A toy dinosaur for children from six up needs a left hand with claws, 100,000 a year. The hand is caught between the two shells of the forearm as they close. At the wrist they leave a slot 6.2 mm wide, and across it a square hole of 3.8 mm that goes 5.6 mm into each shell from the parting. The shells end about 7 mm from the wrist's axis on the side of the fingers. The hand mustn't turn in the wrist or come out when pulled. It may be the first thing to hit the floor when the 1.2 kg toy falls 0.85 m, and it mustn't hurt an eye.

Fingers that stick out and land first should give way, so the hand is moulded in soft TPE. It has two fingers and a thumb, all with rounded ends, and reaches about 41 mm from the wrist.

A square bar across the root, 3.6 mm thick and 10.8 mm long, lies in the shells' hole. Its flats stop the hand from turning, and its ends hold it against a pull. No screw or glue is needed.

The root is 5.8 mm wide, which leaves 0.2 mm on each side in the slot. The fingers spread only past the edge of the shells.

The palm is flat and everything rises from it, up to 7.8 mm at the fingers. The mould therefore parts at the palm and needs no side cores.

CAD program (CadQuery, mm):

```python
"""Left hand."""

from math import dist, pi, radians, sin, sqrt, tan
import cadquery as cq

DRAFT = 0.6  # degrees, on the sides of the square bar


def station(x, half, high, full=0.6):
    """full: 0.55 is an ellipse, 1 nearly square."""
    return (x, half, high, full)


def spaced(rows, count, ease=0.0):
    """Rows at even steps, or eased to closer ones at the ends, on curves through the given ones that never overshoot."""
    steps = [dist(a[:3], b[:3]) for a, b in zip(rows, rows[1:])]
    rates = [[(v - u) / h for u, v in zip(a, b)] for a, b, h in zip(rows, rows[1:], steps)]
    slopes = [rates[0], *([2 * p * q / (p + q) if p * q > 0 else 0 for p, q in zip(a, b)] for a, b in zip(rates, rates[1:])), rates[-1]]
    result = []
    for i in range(count):
        s, k = sum(steps) * (i / (count - 1) - ease * sin(2 * pi * i / (count - 1)) / (2 * pi)), 0
        while k < len(steps) - 1 and s > steps[k]:
            s, k = s - steps[k], k + 1
        t, h = s / steps[k], steps[k]
        result.append([(1 + 2 * t) * (1 - t) ** 2 * a + t * (1 - t) ** 2 * h * p + t * t * (3 - 2 * t) * b + t * t * (t - 1) * h * q for a, b, p, q in zip(rows[k], rows[k + 1], slopes[k], slopes[k + 1])])
    return result


def closed(rows, depth):
    """Closes the first end with a dome."""
    x, half, high, full = rows[0]
    way = depth if rows[1][0] > x else -depth
    dome = [(x + way * (1 - sqrt(1 - f * f)), half * f, high * f, full) for f in (0.15, 0.3, 0.5, 0.7, 0.85, 0.95, 1)]
    return [*dome, *rows[1:]]


def arch(row, tip, lean=2.0, skirt=0.5):
    x, half, high, full = row
    high += skirt
    tilt = min(high * tan(radians(lean)) / (2 * half), 0.2)
    shoulder = tilt + (0.5 - tilt) * (1 - full)
    net = ((0, 0), (tilt * full, full), (shoulder, 1), (1 - shoulder, 1), (1 - tilt * full, full), (1, 0))
    p = [cq.Vector(x + tip * high * v, half * (2 * u - 1), high * v - skirt) for u, v in net]
    # two cubic spans that meet smoothly at the crown
    curve = cq.Edge.makeSpline(
        [p[0], (p[2] + p[3]) * 0.5, p[5]],
        tangents=[(p[1] - p[0]) * 3, (p[3] - p[2]) * 1.5, (p[5] - p[4]) * 3],
        parameters=[0, 1, 2],
        scale=False,
    )
    return cq.Wire.assembleEdges([curve, cq.Edge.makeLine(p[5], p[0])])


def skin(rows, start=0, end=0, count=14, ease=0.0):
    """A smooth solid over the parting, through the rows. It reaches a little under the parting."""
    if start:
        rows = closed(rows, start)
    if end:
        rows = closed(rows[::-1], end)[::-1]
    lean_in = tan(radians(1))  # the end faces lean in, for draft
    tips = [lean_in, *[0] * (count - 2), -lean_in]
    wires = [arch(r, tip) for r, tip in zip(spaced(rows, count, ease), tips)]
    return cq.Workplane(obj=cq.Solid.makeLoft(wires))


HAND_ROOT = 2.9
TRUNNION = 3.6
FINGER = (station(3, 2.2, 5), station(8, 4.4, 7), station(16, 5.6, 7.8), station(27, 4.6, 6.2), station(36, 3, 4.2))
THUMB = (station(1, 2.4, 4.5), station(8, 4.4, 6.4), station(17, 3.8, 5.4), station(25, 2.6, 3.8))


def make_left_hand():
    """X runs along the fingers, the palm lies on z = 0. The wrist's axis runs along Y, at x = 0 and z = 1.8; the shells part at y = 0."""
    origin, up = (0, 0, 0), (0, 0, 1)
    palm = skin((station(-6, HAND_ROOT, 6.6, 0.8), station(4, HAND_ROOT, 7.6, 0.8), station(18, HAND_ROOT, 6, 0.8)), start=5, count=10, ease=0.6)
    finger = skin(FINGER, end=3, count=14, ease=0.6)
    thumb = skin(THUMB, end=2.5, count=12, ease=0.6)
    below = cq.Workplane("XY").box(200, 200, 20).translate((0, 0, -10))

    growth = 2 * TRUNNION * tan(radians(DRAFT))
    bar = cq.Workplane("XY").rect(TRUNNION + growth, 10.8 + growth).extrude(TRUNNION, taper=DRAFT)

    return (
        palm
        .union(finger.translate((6, 0.6, 0)).rotate(origin, up, -15))
        .union(finger.rotate(origin, up, 9).translate((3.6, -0.2, -0.2)))
        .union(thumb.rotate(origin, up, 61).translate((10.5, 0, -0.1)))
        .cut(below)
        .union(bar)
    )


result = make_left_hand()
```
